Design the body of the suction valve in a bottle-top acid pump. It hangs upright under the valve block and joins it to the filling tube.

From the block's underside, the hole is M10 x 1 for 9.5 mm, then 9.0 mm in diameter to a flat floor at 12 mm. On that floor lies the PTFE ball stop. Its flange, 8.8 x 1.5 mm, is also the gasket; its plug, 6.5 mm in diameter and 1.5 mm long, pushes into your part so that the valve comes out whole.

Inside go a 5 mm sapphire ball and a sapphire seat ring, 6.35 x 2 mm with a 3 mm bore. The closed ball's centre is 1.7 mm above the ring, and it must rise 1.2 mm. The filling tube is FEP, 6 mm outside and 5 mm inside; setting its depth pulls with up to 8 N. A return tube passes 8.5 mm from the axis.

Pressure above the ball can reach 2.5 bar. The liquid is concentrated acid or peroxide at 15 to 40 °C, and no metals may enter it. Yearly need: 3,000.

PCTFE resists these liquids, contains no metal and is stiffer than PTFE, so it holds a thread and a pressed ring better. I turn it, because the seat bore and sealing end need close sizes.

The seat's depth follows from the stack: 1.5 mm of plug, 1.2 mm of lift, 2.5 mm of ball radius and 1.7 mm to the ring make 6.9 mm. The ring drops freely through a 6.4 mm bore, then presses into 6.25 mm against a shoulder. Delivery pressure pushes it onto that shoulder. Around the ball 12.5 mm² stays open, more than the 7.1 mm² of the seat.

The hexagon starts 3 mm below the block, so the end face squeezes the gasket before anything else touches. It is 10 mm across flats, which leaves 2.7 mm beside its corners for a socket key. A 2 mm relief ends the thread.

The nipple is 5.2 mm with a 5.5 mm barb, so the tube stretches over it and grips. Its 3 mm bore matches the seat.

CAD program (build123d, mm):

```python
"""Inlet body. z = 0 is the end face that squeezes the gasket, 10.5 mm above the block's underside; Z points down, toward the filling tube."""

from build123d import *

TIGHT = 0.1
HOSE_TIGHT = 0.2
BARB_TIGHT = 0.5
RELIEF = 2
VALVE_M = 10
VALVE_ROOT = 8.5
BALL_D, SEAT_D, SEAT_H, SEAT_BORE, BALL_RISE = 5, 6.35, 2, 3, 1.7
INLET_LIFT = 1.2
CAGE_D = 8.8
CAGE_BORE = 6.4
CAGE_PLUG = 1.5
GRIP_D, GRIP_FLATS, GRIP_FROM, GRIP_TO, INLET_L, BARB_L = 12, 10, 13.5, 18.5, 29, 3.5
INLET_SEAT = CAGE_PLUG + INLET_LIFT + BALL_D / 2 + BALL_RISE
FILL_D = 6
FILL_WALL = 0.5
VALVE = [(8.2, 0), (CAGE_D, 0.3), (CAGE_D, 2.2), (VALVE_M, 2.8), (VALVE_M, GRIP_FROM - RELIEF), (VALVE_ROOT, GRIP_FROM - RELIEF),
         (VALVE_ROOT, GRIP_FROM), (GRIP_D, GRIP_FROM), (GRIP_D, GRIP_TO)]
NIPPLE_D, BARB_D = FILL_D - 2 * FILL_WALL + HOSE_TIGHT, FILL_D - 2 * FILL_WALL + BARB_TIGHT
BARB = [(NIPPLE_D, -BARB_L), (BARB_D, -BARB_L), (BARB_D, 0.3 - BARB_L), (4.4, 0)]  # from a nipple's tip
NIPPLE = [(NIPPLE_D, GRIP_TO), *((d, INLET_L + z) for d, z in BARB)]
INLET_SEAT_BORE = [(CAGE_BORE + 0.2, 0), (CAGE_BORE, 0.2), (CAGE_BORE, INLET_SEAT - 0.5), (SEAT_D - TIGHT, INLET_SEAT),
                   (SEAT_D - TIGHT, INLET_SEAT + SEAT_H)]  # the seat drops freely to its lead-in


def section(points, plane=Plane.XZ):
    """A flat face through the points."""
    return plane * Face(Wire.make_polygon(points))


def spin(points, mode=Mode.ADD):
    """Revolves a closed contour of (diameter, height) about Z."""
    revolve(section([(d / 2, z) for d, z in points]), Axis.Z, mode=mode)


def solid(points):
    """Closes a contour on its axis."""
    return [(0, points[0][1]), *points, (0, points[-1][1])]


def rod(d, start, end, plane=Plane.XY, taper=0, mode=Mode.ADD):
    """A round bar or hole along the plane's normal; with taper it narrows toward its end."""
    disc = Face(Wire.make_circle(d / 2, plane.offset(start)))
    extrude(disc, abs(end - start), dir=plane.z_dir * (1 if end > start else -1), taper=taper, mode=mode)


def bores(steps, plane=Plane.XY):
    """Flat-bottomed holes of (diameter, depth) from the plane."""
    for d, depth in steps:
        rod(d, 0, depth, plane, mode=Mode.SUBTRACT)


end = NIPPLE
seat = INLET_SEAT_BORE
steps = [(SEAT_BORE, INLET_L)]

# A hexagon takes the socket key
with BuildPart() as p:
    spin(solid(VALVE + end))
    spin(solid(seat), Mode.SUBTRACT)
    bores(steps)
    with BuildSketch(Plane.XY.offset(GRIP_FROM)):
        Circle(GRIP_D)
        RegularPolygon(GRIP_FLATS / 2, 6, major_radius=False, mode=Mode.SUBTRACT)
    extrude(amount=GRIP_TO - GRIP_FROM, mode=Mode.SUBTRACT)

result = p.part
```
